Background: a magnet rotor has to be carried on the hollow steel shaft of a small robot motor. The shaft is thinner than the rotor's bore, and something must fill the space and keep the rotor centred.

Positions are from a shoulder on the shaft, z = 0.

1. Shaft: 19.04 mm across from the shoulder on; the shoulder is 22 mm across.
2. Rotor: 26 mm bore, 33.8 mm outside, between z = 2 and z = 14. It is bonded on last and needs about 0.05 mm of glue gap on the diameter.
3. The air gap to the stator is 0.6 mm, so the rotor must run true.
4. A fixed bearing boss starts at z = 14.5.
5. Nothing may stand out past the rotor's outside.
6. Torque 0.35 N m at peak, speed 3,030 rpm.
7. Quantity: 12,000 a year.

A plain turned sleeve in 6061-T6 fills the space with less inertia than steel. Bore and outside can be cut in one clamping, which keeps the rotor true in its 0.6 mm air gap.

The bore is 19 mm, so the sleeve is pressed on with 0.02 mm of interference on the radius. That stretches the bore by at most 70,000 × 0.02 / 9.5 = 147 MPa, well under yield, and needs no key for 0.35 N m.

Pressing also swells the outside, by about 0.03 mm on the diameter. It is therefore turned to 25.92 mm, 0.08 mm under the rotor's bore, and the wanted 0.05 mm remains for glue.

A collar 2 mm thick and 28.9 mm across sits at the shoulder end, and the rotor is pushed against it while the glue sets. The sleeve is 14 mm long and clears the bearing boss by 0.5 mm. Chamfers of 0.4 mm lead shaft and rotor in.

The part in build123d (millimetres):

```python
"""Small rotor hub. The shaft's shoulder lies at z = -12.5 here, and the hub runs from there up to z = 1.5."""

import math
from types import SimpleNamespace as Sizes
from build123d import *

SHOULDER_HEIGHT = 162.5
UPPER_ARM = 425
LOWER_ARM = 392.2
WRIST_OFFSET = 133.3  # axis 5 beside axis 1
WRIST_DROP = 99.7  # axis 4 to axis 6
TOOL_REACH = 99.6  # axis 5 to the tool face
ELBOW_STEP = 131  # upper tube to lower tube
POSE = {"base": -4, "shoulder": 10, "elbow": 91, "wrist 1": 1, "wrist 2": -27, "wrist 3": 18}  # from the upright zero pose
SLIP = 0.02  # off a shaft's radius, where it slides in or is bonded
LEAD = 0.4  # lead-in chamfers
LARGE = Sizes(
    name="Large", r=58, end=-63.5, neck=60.5, band=14, band_t=2.4, band_seat=1.8, blend=(32, 2), rim=(12, 27, 62),
    lid_r=58.6, lid_draft=2, bead=3, lid_top=62, lid_tilt=6, lid_round=13, lid_wall=2, lid_screw=12, lid_grip=5, posts={45: 18, 135: 8, 225: 8, 315: 18},
    # gear, size 25, with its crossed roller bearing
    size=25, rated=67, peak=150, gear_r=55, pitch_r=31.6, roller_r=44.5, roller=3.5, seat=-21, seal_plate=3, hat=3, ring_end=-52, output=-61, output_web=8.2, cam=10,
    gear_m=4, gear_screws=12, gear_screw=40, gear_bolt_r=51, output_m=5, output_screws=16, output_screw=10, output_bolt_r=28.5, pilot_r=21,
    # motor and shaft
    stator_r=42.5, gap_r=31.5, rotor_bore_r=25.5, stack=13, stack_top=-1, winding=5.5, stator_rim=2.2, torque=1.4, amps=8.4,
    bearing="6805", shaft_r=12.5, bearing_r=18.5, bearing_w=7, shaft_bore_r=10.5, cam_r=14, press=0.03, land_r=15, front_seal=(16, 4), rear_seal=(18.5, 4), tube_r=9.5, tube_wall=2,
    snap=1.5, snap_r=(16.8, 19.1), stem_r=8.5, tube_bearing=(13, 5),
    # casting
    web=6, web_t=3.5, pocket_r=50, rib=6, window=(13, -8, 30), lead_angle=90, dowels=(165, 285), catch_boss=7, port_notch=(14, 13),
    # brake, encoders and board
    clutch=3, clutch_free=6, clutch_force=165, shim_r=21, arm=(6.2, 2.5, 8), hub_r=15, groove_r=14.3, clip=1.5, pin_r=36, catch_r=34.3, pin_angle=270, board=32, head="iC-MU150", pole=1.5, ring_r=(9.9, 17.25))
SMALL = Sizes(
    name="Small", r=38, end=-46, neck=46.2, band=7.5, band_t=1.8, band_seat=1.4, blend=(22, 6), rim=(8.5, 18, 43),
    lid_r=39.2, lid_draft=4.5, bead=4, lid_top=51, lid_tilt=3, lid_round=13, lid_wall=1.8, lid_screw=6, lid_grip=1.8, posts={60: 12, 180: 12, 300: 12},
    # gear, size 14, with its crossed roller bearing
    size=14, rated=7.8, peak=28, gear_r=35, pitch_r=17.8, roller_r=27, roller=2.5, seat=-14, seal_plate=2.5, hat=2, ring_end=-36, output=-44, output_web=6.2, cam=6.5,
    gear_m=3, gear_screws=9, gear_screw=30, gear_bolt_r=32, output_m=3, output_screws=12, output_screw=10, output_bolt_r=20, pilot_r=15,
    # motor and shaft
    stator_r=25, gap_r=17.5, rotor_bore_r=13, stack=8, stack_top=-0.5, winding=4, stator_rim=1.6, torque=0.25, amps=1.5,
    bearing="6803", shaft_r=8.5, bearing_r=13, bearing_w=5, shaft_bore_r=7, cam_r=9.5, press=0.02, land_r=11, front_seal=(11.5, 3), rear_seal=(14, 4), tube_r=6.5, tube_wall=1.5,
    snap=1.2, snap_r=(11.65, 13.4), stem_r=6, tube_bearing=(9, 4),
    # casting
    web=4.5, web_t=3, pocket_r=31, rib=5, window=(9, -6, 22), lead_angle=120, dowels=(140, 260), catch_boss=4.7, port_notch=(12, 9),
    # brake, encoders and board
    clutch=2.8, clutch_free=5.5, clutch_force=30, shim_r=15, arm=(6, 4, 4), hub_r=11, groove_r=10.5, clip=1.2, pin_r=22, catch_r=22, pin_angle=240, board=28, head="iC-MU", pole=1.28, ring_r=(7.5, 15))
LARGE.plugs = {"J1": (43, 16.5, 90), "J2": (43, -16.5, 90), "J3": (28, 5, 90), "J4": (30, -7, 90), "J5": (-9, 33, 0), "J6": (-19, -33, 90)}
SMALL.plugs = {"J1": (24.5, -15, 60), "J2": (-22, 11, 60), "J3": (21, 13, 120), "J4": (19.5, -4.5, 76), "J5": (1, 24.5, 0), "J6": (-23.5, -10, 110)}
LARGE.tie_posts, SMALL.tie_posts = ((45, -1), (315, 1)), ((300, 1), (180, -1))  # the lid standoffs that hold power and bus, and the way round to their plugs
POST_IN = 8
BOARD_IN = 4
GASKET_IN = 2.6
PLATE_T = 2
SPACER = 6
BOARD_T = 1.6
PRELOAD = 1.2
FACING = 0.5
FACING_W = 4
PRESSURE_T = 1
SHIM = 0.5
STAR_CLEAR = 0.5
ENCODER = Sizes(pairs=32, tracks=3.6, head=0.9, gap=0.4, t=1.8, slide=0.4, skirt=3, shim=0.5)
HUB = Sizes(wall=1, flange=6, t=1.5, pitch=0.5, thread=4.5, engaged=3, mouth=2, pin=2, pin_out=3.5)  # two holes take a pin spanner
SOLENOID = Sizes(r=5.5, length=18, thread=8, pitch=0.75, pin_r=1, stroke=3, ohms=72)
GASKET_T = 3
WEAR_T = 0.6
WIDE = Sizes(r=LARGE.r, rim_r=42.5, neck_r=38.5, bore_r=35.5, screw_r=50)
TOOTH_H = 1.2
HALF = LARGE.band / 2
COLLAR = Sizes(bore_r=32.5, r=SMALL.r - SMALL.band_seat, seat=7.2, nose_r=34.7, length=9.5, sink=1, screws=6, at=3.6, cone_r=3.15, head_r=2.75, sunk=0.05, screw=10, room_r=32.1,
               key=6.8, key_r=34.4, slot=4.6)
LONG_NECK = WRIST_OFFSET - (LARGE.neck + LARGE.band - LARGE.end - ELBOW_STEP) + SMALL.end - SMALL.band
FOOT = Sizes(r=74.5, rim=20, neck=77, blends=(30, 40), top=SHOULDER_HEIGHT + LARGE.end - LARGE.band, bolt_r=66, hole=8.5, pin=8, pin_depth=10, room_r=(54, 50), roof=6, socket=16, socket_z=12, spot=1.5,
             cover_r=57, cover_t=1.5, recess=2, tie_y=34)
BEND = Sizes(high=ELBOW_STEP + LARGE.end - LARGE.band, out=63, wall=4.5, face=7)
SENSOR = Sizes(r=37.5, back=-TOOL_REACH - SMALL.end + SMALL.band, room_r=29, floor=-24, hub_r=15, bolt_r=10, dowel=4, dowel_seat=3.97, dowel_slot=4.6, dowel_r=10.5, spokes=(20, 140, 260), posts=(60, 180, 300), post_r=24.5, post=5,
               spoke_w=8, slot=3, leaf_r=(24.2, 25.8), leaf=22, flat=34.5, flat_z=(-39, -27), socket_z=-33, socket=8, board_r=28.4, board_flat=17, gauge_r=18,
               plugs={"J1": (4.5, -23.5, 270), "J2": (0, 23.5, 270), "J3": (10, 0, 90)})  # power, bus and tool
SENSOR.ties = [(-14, -18, 135), (-14, 18, 225)]  # power and bus: x, y and the way on to the axis
ALONG_X = Rot(0, 90, 0)
FLIP = Rot(180, 0, 0)
for j in (LARGE, SMALL):  # sizes that follow from those above
    j.post_r, j.board_r, j.plate = j.r - POST_IN, j.r - BOARD_IN, j.board - SPACER - PLATE_T
    j.floor, j.boss_top = j.web + j.web_t, j.web + j.bearing_w + 1.8
    j.stack_low, j.coil_r = j.stack_top - j.stack, j.stator_r - j.stator_rim
    j.gasket_r = j.r - GASKET_IN + GASKET_T
    j.cam_low = j.output + j.output_web + 1.5
    j.shaft_end = j.output - PRELOAD - j.front_seal[1]
    j.mouth, j.wear_r, j.boss_low = j.end + WEAR_T, j.gear_r + 1, j.web - j.snap - 1.3
    j.catch_top, j.star_r, j.clutch_r = j.plate - SOLENOID.stroke, j.pin_r - SOLENOID.pin_r - STAR_CLEAR, j.hub_r + FACING_W
    j.star = j.catch_top + 0.7
    j.pressure = j.star - FACING - PRESSURE_T
    j.shim = j.pressure - j.clutch - SHIM
    j.track_r = ENCODER.pairs * j.pole / math.pi - ENCODER.tracks / 2
    j.ring_back, j.ring_top = j.board - ENCODER.head - ENCODER.gap - ENCODER.t, j.board + BOARD_T + ENCODER.head + ENCODER.gap + ENCODER.t
    j.hub_top, j.bearing_top, j.crown = j.ring_back - ENCODER.slide, j.ring_back - 0.5, j.ring_top + HUB.t
    j.stem, j.stem_top = j.bearing_top - j.tube_bearing[1], j.crown - HUB.mouth - ENCODER.shim
    j.hub_thread = j.stem_top - HUB.engaged, j.crown - HUB.mouth
    j.seats = {a: j.board + BOARD_T + h + j.lid_grip for a, h in j.posts.items()}
LARGE.tip, SMALL.tip = LARGE.end - HALF - TOOTH_H, SMALL.end - SMALL.band - COLLAR.sink


def frame(origin, x, z):
    return Location(Plane(origin, x_dir=x, z_dir=z))


def turned(outer, inner=(), mode=Mode.ADD, at=Location()):
    """Revolves an outline of (r, z). Both chains run upward; a third number is the radius of the arc that leads to its point."""
    points = [*outer, *reversed(inner)]
    with BuildSketch(Plane(at * Plane.XZ.location)) as section:
        with BuildLine():
            for a, b in zip(points, points[1:] + points[:1]):
                RadiusArc(a[:2], b[:2], b[2]) if len(b) > 2 else Line(a[:2], b)
        make_face()
    revolve(section.sketch, Axis(at), mode=mode)


def bore(r, low, high):
    return [(r + LEAD, low), (r, low + LEAD), (r, high - LEAD), (r + LEAD, high)]


def rotor_hub_outline(j):
    low, top, r = j.stack_low - 4, j.stack_top + 2, j.rotor_bore_r - 2 * SLIP  # it swells as it is pressed on, before the rotor is bonded
    return [(r + 1.5, low), (r + 1.5, low + 2), (r, low + 2), (r, top - LEAD), (r - LEAD, top)], bore(j.cam_r, low, top)


FOOT_AT = Rot(0, 0, -POSE["base"])
J1 = FOOT_AT * Pos(0, 0, SHOULDER_HEIGHT) * Rot(0, 0, 180 + POSE["base"])
J2 = J1 * frame((LARGE.neck + LARGE.band - LARGE.end, 0, 0), (0, 0, 1), (1, 0, 0)) * Rot(0, 0, -POSE["shoulder"])
J3 = J2 * Pos(UPPER_ARM, 0, 0) * Rot(0, 0, 180)
BEND_AT = J3 * Pos(0, 0, -ELBOW_STEP) * Rot(0, 0, 180 - POSE["elbow"])
J4 = BEND_AT * frame((LOWER_ARM, 0, 0), (-1, 0, 0), (0, 0, -1))
J5 = J4 * Rot(0, 0, POSE["wrist 1"]) * frame((0, 0, SMALL.end - SMALL.band - LONG_NECK), (0, 0, 1), (1, 0, 0))
J6 = J5 * Rot(0, 0, POSE["wrist 2"]) * frame((0, 0, -WRIST_DROP), (0, 0, 1), (0, -1, 0))
FACE_AT = J6 * Rot(0, 0, POSE["wrist 3"]) * frame((0, 0, -TOOL_REACH), (-1, 0, 0), (0, 0, -1))


def port(at, x):
    return at * ALONG_X * Pos(0, 0, x)


WIDE.at = [FOOT_AT * Pos(0, 0, FOOT.top + HALF), *[port(at, LARGE.neck + HALF) for at in (J1, J2, J3)], BEND_AT * Pos(0, 0, BEND.high + HALF)]
SCREWED = [port(J4, SMALL.neck), port(J5, LONG_NECK), port(J6, SMALL.neck), FACE_AT * Pos(0, 0, SENSOR.back) * FLIP]
LARGE.at, SMALL.at = [J1, J2, J3], [J4, J5, J6]
LARGE.outputs = [WIDE.at[k] * Pos(0, 0, HALF - LARGE.end) for k in (0, 1, 4)]
SMALL.outputs = [at * Pos(0, 0, SMALL.band - SMALL.end) for at in SCREWED[1:]]
outline = rotor_hub_outline(SMALL)

with BuildPart() as part:
    turned(*outline)

result = part.part
```
